The minute hand must follow the watch's centre arbor, yet slip on it when the wearer sets the time. Heights count from the arbor's shoulder, toward the dial.

- Arbor: a groove of 0.94 mm diameter up to 0.47, then a cone up to 0.97 mm diameter, which holds from 0.62 to 2.52. Its end, at 2.62, tapers to 0.84 mm.
- Slip torque: 0.3 to 1 N mm. The part must not creep off the arbor.
- Minute wheel: 36 teeth, module 0.2, axis 4.8 mm away, at 0.17 to 0.47. It turns once in three hours.
- Hour wheel: runs on this part with a 1.7 mm bore, from 0.6 to 2.52.
- Minute hand: 1.6 mm hole, pressed on from 2.62 to 3.12.
- A 0.9 mm pipe for the seconds hand turns inside the outer end, from 2.72.
- It slips at every setting, for years. Yearly need: 6,000.

The grip has to be springy, since a plain tight fit would wear loose. So the lower part of the pipe is slit, 0.4 mm wide, into two jaws. Their flats are 0.9 mm apart and close on the 0.94 mm groove. Each jaw is sprung by 0.02 mm and should press with about 3 N. With a friction of 0.18 that gives 2 × 3 × 0.47 × 0.18 = 0.5 N mm, to be confirmed on samples. Once they have snapped into the groove, the cone behind it keeps the pinion from creeping off.

To make the jaws flexible, the pipe is thinned to 1.25 mm outside, a wall of 0.125 mm. Above and below it stays at 1.65 mm, and there the hour wheel runs. The upper length also takes the minute hand. The 1 mm bore clears the seconds pipe.

Twelve leaves give the 3 to 1 ratio, and the slit runs through two gaps between them. The gaps are only 0.29 mm wide at the foot, so the slit takes 0.06 mm off the feet of the four leaves beside it and leaves 0.11 mm. That is enough: at 1 N mm a leaf takes 1 / 1.2 = 0.8 N, and even at its tip, 0.48 mm out, this bends the foot with 6 × 0.8 × 0.48 / (0.3 × 0.11²) = 630 MPa, which the hardened steel bears. O1 tool steel is turned, broached and then hardened to a spring temper.

The model, in CadQuery:

```python
"""Cannon pinion. Slit into two thin, sprung jaws that snap onto the centre arbor with 3 N each and slip at 0.5 N mm for setting; drawn free.

The arbor's shoulder is at z = -1.43, and the dial lies toward -z.
"""

from math import cos, degrees, dist, radians, sin
import cadquery as cq


def polar(radius, angle):
    return radius * cos(radians(angle)), radius * sin(radians(angle))


def module_of(a, b, teeth, leaves):
    return 2 * dist(a, b) / (teeth + leaves)


PLAY = 0.03
SNUG = 0.05
WORK_FLOOR = -1.4
CENTRE = (0, 0)
MINUTE_WHEEL = polar(4.8, 41)
CANNON_LEAVES = 12
MINUTE_TEETH = 36
MINUTE_MODULE = module_of(CENTRE, MINUTE_WHEEL, MINUTE_TEETH, CANNON_LEAVES)
LEAF = (1.15, 0.75, 1.65, 0.85)
FULL = 20  # the teeth keep their full height
MINUTE_HAND_HOLE = 1.6
CANNON_BORE = 1
JAW_GAP = 0.9
JAW_FROM = -1.9
SLIT_W = 0.4
SLIT_FROM = -3.7
CANNON_PIPE = [(MINUTE_HAND_HOLE + SNUG, -4.6), (1.25, SLIT_FROM), (MINUTE_HAND_HOLE + SNUG, -2.3), (FULL, -2), (0, WORK_FLOOR - PLAY)]


def level(z):
    return cq.Workplane("XY", origin=(0, 0, z))


def corners_of(steps):
    return [(d / 2, z) for (d, low), (_, high) in zip(steps, steps[1:]) for z in (low, high)]


def turned(steps):
    profile = [(0, steps[0][1]), *corners_of(steps), (0, steps[-1][1])]
    return cq.Workplane("XZ").polyline(profile).close().revolve(360, (0, 0), (0, 1))


def toothed(teeth, module, form, low, high):
    thick, addendum, dedendum, ogive = (module * size for size in form)
    pitch = module * teeth / 2
    half = degrees(thick / 2 / pitch)
    following = 360 / teeth - half
    outline = level(low).moveTo(*polar(pitch, -half))
    for k in range(teeth):
        angle = 360 * k / teeth
        outline = (
            outline.radiusArc(polar(pitch + addendum, angle), -ogive)
            .radiusArc(polar(pitch, angle + half), -ogive)
            .lineTo(*polar(pitch - dedendum, angle + half))
            .lineTo(*polar(pitch - dedendum, angle + following))
            .lineTo(*polar(pitch, angle + following))
        )
    return outline.close().extrude(high - low)


low, high = CANNON_PIPE[0][1], CANNON_PIPE[-1][1]

leaves = toothed(CANNON_LEAVES, MINUTE_MODULE, LEAF, low, high)
leaves = leaves.rotate((0, 0, 0), (0, 0, 1), 180 / CANNON_LEAVES)  # the slit runs through two gaps

bore = level(low).circle(CANNON_BORE / 2).extrude(JAW_FROM - low)
jaws = (
    level(JAW_FROM)
    .circle(CANNON_BORE / 2)
    .extrude(high - JAW_FROM)
    .intersect(level(JAW_FROM).rect(2 * CANNON_BORE, JAW_GAP).extrude(high - JAW_FROM))
)
slit = level(SLIT_FROM).rect(4, SLIT_W).extrude(high - SLIT_FROM)

result = leaves.intersect(turned(CANNON_PIPE)).cut(bore).cut(jaws).cut(slit)
```
